Each of the four posts of a large printer carries a 1280 mm guide rail for the bed's lift, and this part, inside the post's slot, receives all M5 screws of that row; 160 are needed a year. Measured upward from the rail's lower end, a buffer's screw sits at -12 mm, the rail's 21 screws from 40 to 1240 mm at a pitch of 60 mm, and the upper stop's two at 1310 and 1332 mm, and they reach up to 9 mm into an aluminium slot with a 6.2 mm mouth, lips 3 mm thick, 16.3 mm of width behind them and a floor at 9.75 mm; from 5.75 mm deep the slot's sides slant in, to 8.3 mm apart at the floor. A lift force of 1.07 kN acts 328 mm out from the rack, and if the arm is taken as a cantilever, this 350 N m tips the carriage and pulls one rail screw with up to 350 N m / 60 mm = 5.8 kN.

A row of 24 screws and a hard pull on the slot's lips ask for one continuous bar. Separate nuts would have to be brought into line one by one under the rail, and each would press on the lips over its own short length only. The bar hands part of a pulled screw's load on to the lips beside it. At 5 mm thick it can't spread 5.8 kN evenly over the 60 mm between two screws, so the lips are still to be tested at that load.

It is bright flat bar, 10 x 5 mm, sawn to 1360 mm and tapped M5. The width bears on both lips, and the 5 mm thickness gives six turns of thread and leaves 1.75 mm to the slot's floor for the screws' tips. Each end runs 8 mm past its last hole.

S235 is enough for the threads and cheap to tap, and zinc keeps it from rusting in the slot. The bar is slid in while the post still lies on the bench.

CAD program (FreeCAD, mm):

```python
"""Lift nut strip. x runs upward from the rail's middle, 640 above its lower end; z = 0 is the face that bears on the lips."""

import FreeCAD as App
import Part
from FreeCAD import Vector

Z = Vector(0, 0, 1)
SLOT_NUT_W = 10
SLOT_NUT_T = 5
STRIP_END = 8
RAIL_PITCH = 60
BUFFER_D = 24
TOP_STOP_HOLES = (30, 52)
LIFT_RAIL_L = 1280


def block(xs, ys, zs):
    corner = Vector(min(xs), min(ys), min(zs))
    return Part.makeBox(abs(xs[1] - xs[0]), abs(ys[1] - ys[0]), abs(zs[1] - zs[0]), corner)


def about(size, middle=0):
    return middle - size / 2, middle + size / 2


def drill(shape, points, way, d, depth):
    return shape.cut([Part.makeCylinder(d / 2, depth, p, way) for p in points])


def strip_span(holes, foot=None):
    return min(holes) - STRIP_END if foot is None else foot, max(holes) + STRIP_END


def nut_strip(holes, foot=None):
    """A flat bar for the post's slot, tapped M5. It runs STRIP_END past its outer holes, or starts at foot where one is given; this strip has none."""
    bar = block(strip_span(holes, foot), about(SLOT_NUT_W), (-SLOT_NUT_T, 0))
    return drill(bar, [Vector(x, 0, 0) for x in holes], -Z, 5, SLOT_NUT_T)


def rail_holes(length):
    count = int(length // RAIL_PITCH)
    return [(k - (count - 1) / 2) * RAIL_PITCH for k in range(count)]


def buffer_holes(length):
    return about(length + BUFFER_D)


LIFT_STRIP_HOLES = [buffer_holes(LIFT_RAIL_L)[0], *rail_holes(LIFT_RAIL_L), *[LIFT_RAIL_L / 2 + x for x in TOP_STOP_HOLES]]

strip = nut_strip(LIFT_STRIP_HOLES)

result = strip
Part.show(result)
```
